Hidden corner connector between a table leg and a hollow side rail; four per table, 40,000 a year.

- Datum: on the leg's flat face, at the rail's mid-height and the connector's own centreline; x away from the leg, z up.
- Leg: two M6 threads at z = ±16, y = 0, for M6 x 15 bolts with 12 mm washers.
- Rail: aluminium tube that slides over along x until it meets the leg. Its bore spans z ±38.5 and 17 mm in y, from 8 mm on the table's inner side to 9 mm on the outer.
- An M6 bolt comes up through the rail's bottom wall at x = 19, y = 0 and must find its thread here.
- A steel lug, 16 high and 4 thick, is welded on at z = 0, along the inner-side edge. That side is +y at two corners and -y at the other two.
- Loads: up to 820 N pull through the lug; 250 N downwards from the rail, on the lower bolt.
- Damp; the rail's bore is bare aluminium.

Since the lug can go on either edge, one U, symmetric across its width, serves all four corners with one press tool. It is S235 strip, 16 wide and 4 thick, 76 mm high, so the rail has 1 mm of play both ways.

The web lies flat on the leg, with two 6.6 mm clearance holes. Between those bolts the lug's pull gives about 4,900 N mm; over 43 mm³ that is 115 MPa, plus some twist. The rail's 250 N puts 250 x 17 / 43 = 100 MPa into the lower flange. The steel yields at 235 MPa; a test should confirm the margin.

The flanges reach 30 mm from the leg; 4 mm of steel gives the lower one four turns of M6. Their tips have 2 mm chamfers to lead the rail on. The inner bend radius equals the thickness, which the strip takes without cracking. Zinc flake protects the steel and lies close to aluminium, so the bore isn't eaten.

The model, in FreeCAD:

```python
"""Bracket. The web's back is x = 0 and the rail's axis z = 0; the lower flange is tapped."""

import FreeCAD as App
import Part
from FreeCAD import Vector

TUBE_W, TUBE_T = 80, 20
TUBE_WALL = 1.5
THREAD = 6
CLEAR_HOLE = 6.6
BRACKET_T, BRACKET_R, BRACKET_REACH = 4, 4, 30
BRACKET_PLAY, BRACKET_LEAD = 1, 2
BRACKET_W = TUBE_T - 2 * TUBE_WALL - BRACKET_PLAY
WEB_HOLE_Z, CORNER_BOLT_X = 16, 19  # from the rail's axis and from the leg
FLANGE_LOW = TUBE_W / 2 - TUBE_WALL
FLANGE_HIGH = FLANGE_LOW - BRACKET_PLAY

X, Y, Z = Vector(1, 0, 0), Vector(0, 1, 0), Vector(0, 0, 1)


def edges_at(shape, x, direction):
    return [
        e
        for e in shape.Edges
        if abs(e.CenterOfMass.x - x) < 1e-6
        and e.tangentAt(e.FirstParameter).cross(direction).Length < 1e-6
    ]


t, height = BRACKET_T, FLANGE_LOW + FLANGE_HIGH
channel = Part.makeBox(
    BRACKET_REACH, BRACKET_W, height - 2 * t, Vector(t, -BRACKET_W / 2, t - FLANGE_LOW)
)
channel = channel.makeFillet(BRACKET_R, edges_at(channel, t, Y))

bracket = Part.makeBox(
    BRACKET_REACH, BRACKET_W, height, Vector(0, -BRACKET_W / 2, -FLANGE_LOW)
)
bracket = bracket.makeFillet(BRACKET_R + t, edges_at(bracket, 0, Y))
bracket = bracket.cut(channel)
bracket = bracket.makeChamfer(
    BRACKET_LEAD, edges_at(bracket, BRACKET_REACH, Z)
)  # lead-in for the rail
for z in (-WEB_HOLE_Z, WEB_HOLE_Z):
    bracket = bracket.cut(Part.makeCylinder(CLEAR_HOLE / 2, t, Vector(0, 0, z), X))
bracket = bracket.cut(
    Part.makeCylinder(THREAD / 2, t, Vector(CORNER_BOLT_X, 0, -FLANGE_LOW))
)  # tapped M6

result = bracket
Part.show(result)
```
